When a survey drone's battery hatch is shut, its spring bolt hooks under a small steel strike plate, and air suction and the seal's push then pull that plate up with about 29 N; this rib, bonded to the plate's underside, holds it down and leads the pull into the body's thin upper shell behind the opening. Measured aft along the shell from the hatch's outline, the middle of the 1 mm gap at the opening's rear edge, on the centreline, the plate (10 wide, 0.76 thick) lies from -10 to +1 under the floor of a rain gutter, with its underside about 5 mm below the shell's inner face, the bolt covers its front 3 mm, and the gutter's bonded lap ends at +7. The shell is free for bonding from there to +60, and 200 ribs are needed a year.

The rib is a short cantilever: bonded to the shell behind the gutter, and reaching forward under the plate. A plate on edge does that best, so it is 3 mm birch plywood, laser-cut.

Its nose stops at -6 mm, which leaves the bolt its 3 mm and 1 mm more. The flat top under the plate runs back to +8, clear of the gutter's lap. There the rib steps up to the shell and follows its curve to +46, a glue line 38 mm long.

The pull acts at -8.5, so at the step it bends the rib with 29 x 16.5 = 479 N mm. The rib is about 7 mm deep there, with a section modulus of 25 mm³: 19 MPa. Just behind, where it reaches up to the shell, it is about 13 mm deep, and it tapers to 4 at both ends, where there is little to carry.

CAD program (CadQuery, mm):

```python
"""Main strike rib.

The solid's x runs aft from the aircraft's nose, with the hatch's outline at 472, its y up from the ground and its z across from the centreline.
In the functions x runs across, y aft and z up.
"""

from functools import cache
import cadquery as cq

UP = 1
WALL = 0.6
BOND = 0.12  # glue line between a skin and what lies on it
TOUCH = 0.03  # glue line where a square-cut edge meets a sloping face
SEAM = 0.06  # half the glue line between an upper and a lower skin
ROOT = 200  # wing seam
TIP = 1010  # winglet seam
CHORD_STEPS = (0, 0, 0.08, 0.24, 0.44, 0.64, 0.84, 1, 1)
BODY_ROWS = (
    (0, 2, 985, 152, 145, (26, 72, 99, 94, 62, 40, 23), (9, 48, 66, 68, 50, 33, 28)),
    (18, 2, 980, 152, 145, (23, 70, 98, 93, 62, 39, 22), (9, 47, 66, 68, 50, 33, 25)),
    (33, 5, 915, 157, 145, (18, 63, 92, 92, 64, 39, 20), (9, 46, 67, 69, 53, 35, 20)),
    (57, 21, 848, 164, 144, (14, 54, 82, 87, 65, 41, 16), (9, 46, 66, 70, 56, 38, 14)),
    (87, 58, 784, 171, 143, (11, 48, 69, 78, 58, 39, 7), (8, 46, 59, 66, 52, 36, 7)),
    (121, 116, 733, 176, 142, (10, 41, 54, 64, 44, 32, 2), (7, 42, 44, 53, 39, 29, 2)),
    (155, 180, 704, 178, 141, (10, 31, 38, 42, 29, 18, 0.5), (7, 28, 28, 33, 24, 16, 0.5)),
    (181, 219, 697, 179, 141, (10, 26, 35, 31, 21, 12, 0.3), (6, 19, 25, 24, 18, 9, 0.3)),
    (ROOT, 231, 702, 179, 142, (10, 27, 32, 27, 17, 7, 0.3), (5, 18, 25, 23, 17, 8, 0.3)),
)
TIP_ROW = (TIP, 666, 913, 190, 179, (5, 13, 15, 12, 8, 3, 0.3), (3, 9, 12, 11, 8, 4, 0.3))
HATCH_FRONT = 122
HATCH_BACK = 472
TAIL_HATCH_FRONT = 632
TAIL_HATCH_BACK = 876
HATCH_WALL = 0.8
HATCH_INSIDE = WALL - HATCH_WALL
RIM_LAP = 7
RIM_DEEP = 3.4
RIM_THICK = 0.8
STRIKE, STRIKE_EDGE, STRIKE_RIB = (10, 11, 0.76), -10, (46, 8)  # the plate, its front edge from the hatch's outline, how far behind that outline its rib ends and how far the rib reaches below the plate
CATCH_BACK = 32
CATCH_BITE = 3
CATCH_HOUSING = (10, 30, 11)
PLY = 3


def blend(values, t):
    """A clamped cubic B-spline over these control values, at t from 0 to 1."""
    spans = len(values) - 3
    knot = lambda k: min(max(k - 3, 0), spans) / spans
    first = min(max(int(t * spans), 0), spans - 1)
    d = list(values[first:first + 4])
    for level in (1, 2, 3):
        for j in range(3, level - 1, -1):
            a, b = knot(first + j), knot(first + j + 4 - level)
            d[j] = d[j - 1] + (d[j] - d[j - 1]) * (t - a) / (b - a)
    return d[3]


def solve(rising, goal, low=0.0, high=1.0):
    """Where a rising function reaches its goal."""
    for _ in range(14):
        middle = (low + high) / 2
        low, high = (middle, high) if rising(middle) < goal else (low, middle)
    a, b = rising(low), rising(high)
    return low + (high - low) * min(max((goal - a) / (b - a), 0), 1)


@cache
def station(x):
    """The row of the cage at x, as one flat list without x: blended in the body, straight in the wing."""
    rows = [(*r[:5], *r[5], *r[6]) for r in (*BODY_ROWS, TIP_ROW)]
    if abs(x) >= ROOT:
        return [a + (b - a) * (abs(x) - ROOT) / (TIP - ROOT) for a, b in zip(*rows[-2:])][1:]
    columns = list(zip(*[(-r[0], *r[1:]) for r in rows[-2:0:-1]], *rows[:-1]))
    t = solve(lambda t: blend(columns[0], t), abs(x))
    return [blend(column, t) for column in columns[1:]]


def chord_y(x, share):
    front, back = station(x)[:2]
    return front + (back - front) * share


def along(share):
    """The section's parameter at a share of the chord."""
    return solve(lambda v: blend(CHORD_STEPS, v), share)


def rise(x, v, side):
    return blend((0, *(station(x)[4:11] if side == UP else station(x)[11:]), 0), v) + SEAM


def inner(x, v, side):
    share, row = blend(CHORD_STEPS, v), station(x)
    return cq.Vector(x, chord_y(x, share), row[2] + (row[3] - row[2]) * share + side * rise(x, v, side))


def normal(x, v, side):
    spanwise = inner(x + 0.05, v, side) - inner(x - 0.05, v, side)
    return spanwise.cross(inner(x, v + 1e-4, side) - inner(x, v - 1e-4, side)).normalized() * side


def skin(x, v, side, out=0.0):
    """A point of the upper or lower skin, so far outside its inner surface."""
    return inner(x, v, side) + normal(x, v, side) * out


@cache
def over(x, y, side, out):
    """Station and parameter of the skin's point that lies over or under x, y."""
    at_x, at_y = x, y
    for _ in range(4):
        front, back = station(at_x)[:2]
        found = at_x, along((at_y - front) / (back - front))
        point = skin(*found, side, out)
        at_x, at_y = at_x + x - point.x, at_y + y - point.y
    return found


def height(x, y, side, out=WALL):
    return skin(*over(x, y, side, out), side, out).z


def tangent(x, y, side):
    """The plane that touches the outside of the skin at x, y; its x axis runs across in plan."""
    n = normal(*over(x, y, side, WALL), side)
    return cq.Plane(origin=(x, y, height(x, y, side)), xDir=(1, 0, -n.x / n.z), normal=n)


def moved(plane, x=0.0, y=0.0, z=0.0):
    return cq.Plane(origin=plane.toWorldCoords((x, y, z)), xDir=plane.xDir, normal=plane.zDir)


def resting(plane, long, wide, side, out, pick, clear):
    """The plane moved along its normal until a plate of that size just clears the skin: from outside with max, from inside with min."""
    spots = [plane.toWorldCoords((i * long / 2, j * wide / 2)) for i in (-1, 0, 1) for j in (-1, 0, 1)]
    return moved(plane, z=pick((height(p.x, p.y, side, out) - p.z) * plane.zDir.z for p in spots) + clear)


def under_skin(plane, long, wide, side=UP, inside=0.0):
    return resting(plane, long, wide, side, inside, min, -0.08)


HATCHES = ((HATCH_FRONT, HATCH_BACK), (TAIL_HATCH_FRONT, TAIL_HATCH_BACK))


@cache
def catch_plane(hatch):
    """Under the hatch at the knob, with y aft."""
    return moved(under_skin(tangent(0, HATCHES[hatch][1] - CATCH_BACK + 5, UP), *CATCH_HOUSING[:2], UP, HATCH_INSIDE), 0, -5)


@cache
def strike_plane(hatch):
    """Under the gutter's floor, where the bolt catches."""
    catch = catch_plane(hatch)
    return resting(moved(catch, 0, CATCH_BACK + STRIKE_EDGE + STRIKE[1] / 2), *STRIKE[:2], UP, -BOND - RIM_DEEP - RIM_THICK, min, -0.05)


hatch = 0

(long, deep), edge = STRIKE_RIB, HATCHES[hatch][1]
under = lambda out, down: strike_plane(hatch).toWorldCoords((0, out - STRIKE_EDGE - STRIKE[1] / 2, -STRIKE[2] - TOUCH - down)).toTuple()[1:]
top = [(y, height(PLY / 2, y, UP, -BOND)) for y in (edge + RIM_LAP + 1, edge + (RIM_LAP + long) / 2, edge + long)]
nose = STRIKE_EDGE + CATCH_BITE + 1

result = (
    cq.Workplane("XY")
    .spline(top)
    .lineTo(top[-1][0], top[-1][1] - deep / 2)
    .lineTo(*under(RIM_LAP + 5, deep))
    .lineTo(*under(nose, deep / 2))
    .lineTo(*under(nose, 0))
    .lineTo(*under(RIM_LAP + 1, 0))
    .close()
    .extrude(PLY / 2, both=True)
)
```
